Column outflow at up to 3.4 bar passes through this throw-away cell, where its conductivity, pH and UV absorption are read; air must not collect in it, and 25 a year are needed for new machines. It slides from the front between two jaws 30.4 mm apart and 16 mm high, whose fibre heads face each other at mid-height on a light axis 12 mm in front of the holder face that the cell rests against, and an M4 thumb screw 10 mm right of the middle and 26 mm below that axis holds it; there is room for 40 mm above the axis, 60 mm below it and 35 mm in depth. Liquid enters from below and leaves to the right through M10×1 hose barbs, two M12×1 probes (14 mm hexagons, 10 mm threads, 4 mm tips that end 17 mm from the hexagon) enter from the left, and two quartz windows (8 × 3 mm heads, 4 × 6 mm stems, 4 × 1 mm O-rings, M10×1 lock screws 5 mm long) must leave a 2 mm light path.

Air leaves by itself if the liquid only rises, so a 9 mm bore climbs from the bottom past both probes and then the windows. It ends on the axis of the side outlet, whose crown is higher still. Only small recesses at the probes and the outlet barb can hold air.

I mill the cell from PPSU plate, which stands caustic and sterilising. The 25 for new machines don't pay for a mould. But each change of this throw-away cell takes another, and that number isn't given: it must be known, and a mould priced against it, before replacements are ordered. The block is 30 × 24 × 82 mm, with 0.2 mm of play at each jaw.

Two shoulders set the light path. They lie 8 mm below the side faces, 14 mm apart, and the 6 mm stems leave 14 − 12 = 2 mm between them. A 0.8 mm deep rebate in each shoulder squeezes the 1 mm O-ring under the quartz head. Both shoulders are cut from finished faces, so the path doesn't depend on the fitter.

The probes are 19 mm apart, which clears their hexagons. The thumb screw's 4.5 mm hole passes 3.2 mm beside the bore.

CAD program (CadQuery, mm):

```python
"""Flow cell."""

import cadquery as cq

DOWN = (0, 0, -1)
LEFT = (-1, 0, 0)
RIGHT = (1, 0, 0)
FRONT = (0, -1, 0)
BACK = (0, 1, 0)
BOTH = (-1, 1)
CLEAR = {3: 3.4, 4: 4.5, 5: 5.5, 6: 6.6, 8: 9}
FINE_PITCH = 1
CELL_SIZE = (30, 24, 82)
CELL_BORE = 9
CELL_LATCH = (10, -14)
PROBE_Z, OPTIC_Z, CELL_OUTLET_Z, CELL_OUTLET_L = (-26, -7), 12, 30, 20  # heights from the middle of the cell; the outlet's length from its side face
BARB_THREAD = 10
CELL_THREAD_L = 8
PROBE_THREAD = 12
PROBE_THREAD_L = 11
QUARTZ_D = 4
QUARTZ_HEAD = (8, 3)
QUARTZ_REBATE = (6.6, 0.8)
QUARTZ_LOCK = (10, 5)
QUARTZ_SHOULDER = QUARTZ_LOCK[1] + QUARTZ_HEAD[1]


def sunk(places, depth):
    return [cq.Plane(place.toWorldCoords((0, 0, -depth)), place.xDir, place.zDir) for place in places]


def on_front(x, z, y=0):
    return cq.Plane((x, y, z), RIGHT, FRONT)


BARB_SEATS = [cq.Plane((0, 0, -CELL_SIZE[2] / 2), BACK, DOWN), cq.Plane((CELL_SIZE[0] / 2, 0, CELL_OUTLET_Z), FRONT, RIGHT)]
PROBE_SEATS = [cq.Plane((-CELL_SIZE[0] / 2, 0, z), FRONT, LEFT) for z in PROBE_Z]
QUARTZ_SEATS = [cq.Plane((side * CELL_SIZE[0] / 2, 0, OPTIC_Z), FRONT, (side, 0, 0)) for side in BOTH]
CELL_LATCH_SEAT = on_front(*CELL_LATCH, -CELL_SIZE[1] / 2)


def drill(body, places, d, depth):
    for place in places:
        body = body.cut(cq.Workplane(place).circle(d / 2).extrude(-depth))
    return body


def make_flow_cell():
    """Liquid rises past both probes and through the light path, and carries air out at the top. Two shoulders set the windows' gap."""
    cell = cq.Workplane("XY").box(*CELL_SIZE)
    cell = drill(cell, BARB_SEATS[:1], CELL_BORE, CELL_SIZE[2] / 2 + CELL_OUTLET_Z)
    cell = drill(cell, BARB_SEATS[1:], CELL_BORE, CELL_OUTLET_L)
    cell = drill(cell, BARB_SEATS, BARB_THREAD, CELL_THREAD_L)
    cell = drill(cell, PROBE_SEATS, PROBE_THREAD, PROBE_THREAD_L)
    cell = drill(cell, PROBE_SEATS, PROBE_THREAD - FINE_PITCH, PROBE_THREAD_L + 2)
    cell = drill(cell, QUARTZ_SEATS, QUARTZ_LOCK[0], QUARTZ_LOCK[1] + 1.5 * FINE_PITCH)
    cell = drill(cell, QUARTZ_SEATS, QUARTZ_LOCK[0] - FINE_PITCH, QUARTZ_SHOULDER)
    cell = drill(cell, sunk(QUARTZ_SEATS, QUARTZ_SHOULDER), *QUARTZ_REBATE)
    cell = drill(cell, QUARTZ_SEATS[1:], QUARTZ_D + 0.1, CELL_SIZE[0])
    cell = drill(cell, [CELL_LATCH_SEAT], CLEAR[4], CELL_SIZE[1])
    return cell


result = make_flow_cell()
```
